- Fixed pivot for one flyweight in a centrifugal clutch; three per clutch, 60,000 a year.
- It spans a die-cast aluminium fork with 8 mm reamed holes. Measured from the pin's middle, each cheek runs from 21.4 to 28.6 mm.
- The weight turns on it through two lined bushes, 8 mm bore and 12 mm long, centred 12.5 mm either side of the middle. It swings 66° at each shift.
- Load from the weight: 1.7 kN in running, 3.1 kN when it rests on its stop with no belt fitted.
- The pin must neither turn nor creep out at 3,600 rpm, yet come out for repair.
- No grease; dust.

Bending sizes this pin. At 3.1 kN each bush loads it with 1,550 N, 12.5 mm from the middle of its cheek: 19.4 N m on a 7.96 mm pin is 390 MPa. Case-hardened 16MnCr5 carries that in its core and gives the dry bushes a hard, ground surface. The blank is cold formed, hardened and ground.

It is a plain pin 59 mm long, a little proud of both cheeks, with chamfered ends to enter the bushes. A head or a circlip would hold it endways but let it turn in the soft aluminium. Instead there are two grooves, 3.4 mm wide and 7.4 mm in diameter, 25 mm either side of the middle. An M3 set screw through each cheek seats in its groove and stops both movements. Any burr it raises stays below the ground surface, so the pin can still be drawn out.

The model, in FreeCAD:

```python
"""Spider pin."""

import FreeCAD as App
import Part
from FreeCAD import Vector

PLAY = 0.04  # running fits, taken off the shaft
EDGE = 0.4
PIN_D, PIN_GROOVE_D, PIN_GROOVE_W = 8, 7.4, 3.4
SPIDER_PIN_L = 59
FORK_GAP = 42
FORK_W = 58
SPIDER_GRIP = (FORK_GAP + FORK_W) / 4
length = SPIDER_PIN_L
grip = SPIDER_GRIP

body = Part.makeCylinder((PIN_D - PLAY) / 2, length, Vector(0, 0, -length / 2))
rims = [e for e in body.Edges if isinstance(e.Curve, Part.Circle)]
body = body.makeChamfer(EDGE, rims)

base = Vector(0, 0, -PIN_GROOVE_W / 2)
groove = Part.makeCylinder(PIN_D, PIN_GROOVE_W, base).cut(
    Part.makeCylinder(PIN_GROOVE_D / 2, PIN_GROOVE_W, base)
)
for z in (grip, -grip):
    body = body.cut(groove.translated(Vector(0, 0, z)))

result = body
Part.show(result)
```
